If a loaded transfer cart touches a wall, a rubber-like buffer on its end plate takes the knock. This part stands behind the plate and leads the force into the frame. Heights are from the floor, lengths from the plate's inner face.

- Buffer axis at 225 mm height. Its M16 nut sits behind the plate, 26 mm to the side of this part's middle plane.
- Deck underside at 616 mm.
- A cross beam's face at 445 mm, flat from 416 to 596 mm, with rounded corners below and above.
- Force: 60 kN, level, as if one buffer alone stopped 37 t from 15 m/min in 40 mm.
- Two signal cables cross at 275 mm, height 555 mm, in a guard bush for a 36 mm hole.

Two per cart, 120 a year.

The force enters low and the frame is high, so the part is a deep gusset: 446 mm tall at the end plate, sloping up to 200 mm at the beam. It meets the beam at 416 mm, where the flat face begins.

It is 12 mm S235, laser cut. The section is smallest at the beam. Together with a 150 mm strip of the 14 mm deck, its modulus is about 139 cm³. The moment is 60 kN × 341 mm, which gives 147 MPa, and direct thrust adds 13. That stays under 235.

The foot reaches down to 170 mm, below the buffer's axis, and runs level for about 48 mm before an R40 bend into the slope. With 12 mm of thickness its face stands 20 mm from the stud's axis, which leaves the nut free.

The 36 mm cable hole sits where the plate is still about 309 mm deep. A 10 mm snip clears the weld in the upper corner.

The part in CadQuery (millimetres):

```python
"""Front rib."""

import cadquery as cq

DECK_L = 5000
DECK_Z = 630
DECK_T = 14  # the deck is S355; a foot of the cart's load, 74 kN on 200 x 200 between the beams, stresses it to 300 MPa
UNDER = DECK_Z - DECK_T
OVERHANG = 15
END_Y = DECK_L / 2 - OVERHANG
END_T = 10
INNER_Y = END_Y - END_T
LIFT_Y = 1180
BUFFER_Z = 225
AXLE_Y = -1550
CASTOR_Y = 1670
HEAVY = 220
HEAVY_R = 20
HEAVY_Y = (2 * AXLE_Y + LIFT_Y, -LIFT_Y, LIFT_Y, 2 * CASTOR_Y - LIFT_Y)
HEAVY_Z = UNDER - HEAVY
RIB_T = 12
RIB_Z = BUFFER_Z - 55
RIB_TOE = 60
FRONT_RIB_L = INNER_Y + HEAVY_Y[0] - HEAVY / 2
CONDUIT_D, CONDUIT_WALL = 42.4, 3.2
HIGH_Z = 555
SIDE_STOPS = [(-2200, HIGH_Z), (-350, HIGH_Z)]


def make_rib(length):
    """From the end plate to the nearest heavy beam."""
    return (
        cq.Workplane("XY")
        .polyline([
            (0, RIB_Z),
            (RIB_TOE, RIB_Z),
            (length, HEAVY_Z + HEAVY_R),
            (length, UNDER),
            (10, UNDER),
            (0, UNDER - 10),
        ])
        .close()
        .extrude(RIB_T)
        .edges("|Z")
        .edges(cq.selectors.NearestToPointSelector((RIB_TOE, RIB_Z, RIB_T / 2)))
        .fillet(40)
    )


def make_front_rib():
    """Takes a buffer's blow into deck and beam; the cables of the side stop and the front scanner pass through it."""
    return (
        make_rib(FRONT_RIB_L)
        .faces(">Z")
        .workplane(origin=(INNER_Y + SIDE_STOPS[0][0], HIGH_Z, 0))
        .hole(CONDUIT_D - 2 * CONDUIT_WALL)
    )


result = make_front_rib()
```
